Design the left hind leg of a walking plush dog. The datum is the hip axis in the leg's mid-plane.
- Hip: a fixed barrel, 5.9 mm at its inner end, runs from 5 mm inboard to a flange 5.3 mm outboard. A 4 mm rod continues inboard to a boss on the body at 10 mm.
- Drive: a 1.5 mm steel link with a 6.3 mm eye lies 5.4 to 6.9 mm inboard. It pulls and pushes with 24 N at a point 16.3 mm from the hip, up and 30° forward. The leg swings 13° each way.
- Foot: a rubber sole with a plug 11 mm across and 8 high, bored 4 mm, lies with its flange 62 mm below the hip. 1 mm of cloth goes between flange and leg. The paw's ankle is 9 mm behind the sole's centre.
- Guides 4.9 mm to each side, about 11 mm below the hip, take side pushes: 30 N at the ankle, 49 mm down.

Make 100,000 a year.

The side push sets the section. Between guide and ankle the leg bends over 38 mm, so 30 N gives about 1,140 N mm. I use an I-section 9.2 mm deep across the leg with 2 mm flanges: 1,140/56 = 20 MPa, half of what ABS yields at. Moulded ABS parts through the 1.6 mm web, and the pockets on both sides draw freely.

The hip bore is 6.15 mm at its narrow end and opens outward by its draft. Inboard, a narrower sleeve on the rod runs to 0.3 mm from the body's boss and keeps the leg in its plane. The link turns on a 6 mm peg moulded on the arm, with a screw hole in its end for a flanged screw.

The shank slopes back to the heel. Ahead of it a fork 11.4 mm wide takes the sole's plug. A 4.4 mm peg in the fork ends in a 4.9 mm barb, which holds the rubber without glue. The fork's ends press the cloth on to the sole's flange.

CAD program (CadQuery, mm):

```python
"""Left rear leg."""

import math
import cadquery as cq


def polar(at, length, angle):
    """The point (x, z) at that distance and angle from another."""
    return at[0] + length * math.cos(math.radians(angle)), at[1] + length * math.sin(math.radians(angle))


def bearing(a, b):
    """The angle of the line from a to b."""
    return math.degrees(math.atan2(b[1] - a[1], b[0] - a[0]))


CRANK_AT = (2, 64)
THROW = 3.4
HIP_AT = (133, CRANK_AT[1])
HIP_ARM = 16.3
HIP_ARM_ANGLE = 120
LINK_SLOPE = bearing(CRANK_AT, polar(HIP_AT, HIP_ARM, HIP_ARM_ANGLE))
HIP_STRIDE = math.degrees(math.asin(THROW * math.cos(math.radians(LINK_SLOPE)) / (HIP_ARM * math.sin(math.radians(HIP_ARM_ANGLE - LINK_SLOPE)))))
SHAFT = 4
PIN = 6
PLAY = 0.2
RUN = 0.15
DRAFT = 1
TAPER = 0.8
SMALL_SCREW = 2.3
SHELL_Y = 24
LEG_Y, LEG_HALF, HUB_HALF, LEG_R, FLANGE, ANKLE_R, ANKLE_Z, HEEL = 35, 4.6, 5, 6.6, 2, 4.4, 12.6, 9  # HEEL: how far a hind leg's shank ends behind its sole
SOLE_R = 20
SOLE_PROUD = 3.2
PLUG_D = 11
PLUG_HIGH = 8
TOE_PEG = 4.4
SOLE_GRIP = 0.4
REAR_DEEP = (HIP_AT[1] - SOLE_R) / math.cos(math.radians(HIP_STRIDE)) + SOLE_R - SOLE_PROUD
CRANK_Y = (17, 24.9, 27.9)
FUR = 1  # backing and pile as one sheet, whose outer face is where the pile ends


def belt(y, corners):
    """The outline drawn anticlockwise round circles (x, z, radius) at that y; a negative radius is a hollow corner."""
    pairs = list(zip(corners, corners[1:] + corners[:1]))
    outs = [bearing(a, b) - math.degrees(math.acos((a[2] - b[2]) / math.dist(a[:2], b[:2]))) for a, b in pairs]
    first = corners[0]
    outline = cq.Workplane("XZ", origin=(0, y, 0)).moveTo(*polar(first, first[2], outs[-1]))
    for k, (a, b) in enumerate(pairs):
        turn = (outs[k] - outs[k - 1]) % 360 - 360 * (a[2] < 0)
        outline = outline.threePointArc(polar(a, a[2], outs[k - 1] + turn / 2), polar(a, a[2], outs[k])).lineTo(*polar(b, b[2], outs[k]))
    return outline.close()


def patch(x0, x1, z0, z1, r=0.5):
    """The corners of a rectangle with round corners."""
    return [(x0 + r, z0 + r, r), (x1 - r, z0 + r, r), (x1 - r, z1 - r, r), (x0 + r, z1 - r, r)]


def slab(corners, y0, y1, draft=0):
    """Extrudes an outline across the dog from y0 to y1; with draft it narrows on the way."""
    return belt(y0, corners).extrude(y0 - y1, taper=draft)


def peg(start, end, d, draft=0):
    """A round boss, or a hole, that is d across at its end and widens toward its start by the draft."""
    start = cq.Vector(*start)
    way = cq.Vector(*end) - start
    if draft:
        flare = way.Length * math.tan(math.radians(draft))
        solid = cq.Solid.makeCone(d / 2 + flare, d / 2, way.Length, start, way)
    else:
        solid = cq.Solid.makeCylinder(d / 2, way.Length, start, way)
    return cq.Workplane(obj=solid)


def post(at, y0, y1, d, draft=TAPER):
    return peg((at[0], y0, at[1]), (at[0], y1, at[1]), d, draft)


def socket(at, y0, y1, d, draft=0, lead=0.4):
    """A bore with a lead-in at y0."""
    mouth = d + 2 * (abs(y1 - y0) - lead) * math.tan(math.radians(draft))
    return post(at, y0, y1, d, draft).union(post(at, y0, y0 + math.copysign(lead, y1 - y0), mouth, 45))


def pilot(at, y0, y1, screw):
    """The tapered hole in which a tapping screw forms its thread, 0.8 of its size at half depth."""
    return post(at, y0, y1, 0.8 * screw - abs(y1 - y0) * math.tan(math.radians(0.6)), 0.6)


def hind_shank(deep):
    """The corners of a hind leg's outline from its instep round its foot to its hip, for a paw's underside at that depth."""
    return [(-2.5, 20 - deep, -5), (-3, PLUG_HIGH + 3.4 - deep, 3.2), (HEEL, ANKLE_Z - deep, ANKLE_R), (0, REAR_DEEP - deep, LEG_R)]


side = -1

arm, fork, crotch = polar((0, 0), HIP_ARM, HIP_ARM_ANGLE), PLUG_D / 2 + PLAY, PLUG_HIGH - REAR_DEEP
shank = hind_shank(REAR_DEEP)
pockets = [
    [*((x, z, r - FLANGE) for x, z, r in shank[:3]), (0.8, -10, 4.7)],
    [(-5.5, 7.6, 2.7), (-6.1, 0, 1)],
]

# A leg's I-section on one side of its web, then on both
half = slab([*shank, (*arm, 4.4)], 0, LEG_HALF, DRAFT)
for pocket in pockets:
    half = half.cut(slab(pocket, LEG_HALF, 0.8, DRAFT))
half = (
    half
    .union(slab(patch(-fork - 2.4, fork + 2.4, FUR - REAR_DEEP, crotch + 1.8, 1), 0, LEG_HALF, DRAFT))
    .cut(slab(patch(-fork, fork, -REAR_DEEP - 1, crotch), LEG_HALF, 0, DRAFT))
)
leg = half.mirror("XZ", union=True)

leg = (
    leg
    .union(peg((0, 0, crotch + 1), (0, 0, crotch - 5), TOE_PEG))
    .union(peg((0, 0, crotch - 5), (0, 0, crotch - 7), TOE_PEG - 2 * SOLE_GRIP, 18))
    .union(post((0, 0), side * LEG_HALF, side * HUB_HALF, 9.4, 0))
    .union(post((0, 0), -side * LEG_HALF, side * (SHELL_Y + 1.3 - LEG_Y), 8.8))
    .union(post(arm, -side * LEG_HALF, -side * HUB_HALF, 8.2, 0))
    .union(post(arm, -side * HUB_HALF, side * (CRANK_Y[2] - LEG_Y), PIN, 0))
    .cut(socket((0, 0), side * HUB_HALF, -side * (HUB_HALF + 0.3), PIN + RUN, TAPER))
    .cut(socket((0, 0), side * (SHELL_Y + 1.3 - LEG_Y), 0, SHAFT + 0.3))
    .cut(pilot(arm, side * (CRANK_Y[2] - LEG_Y), side * (LEG_HALF - 1.2), SMALL_SCREW))
)

result = leg
```
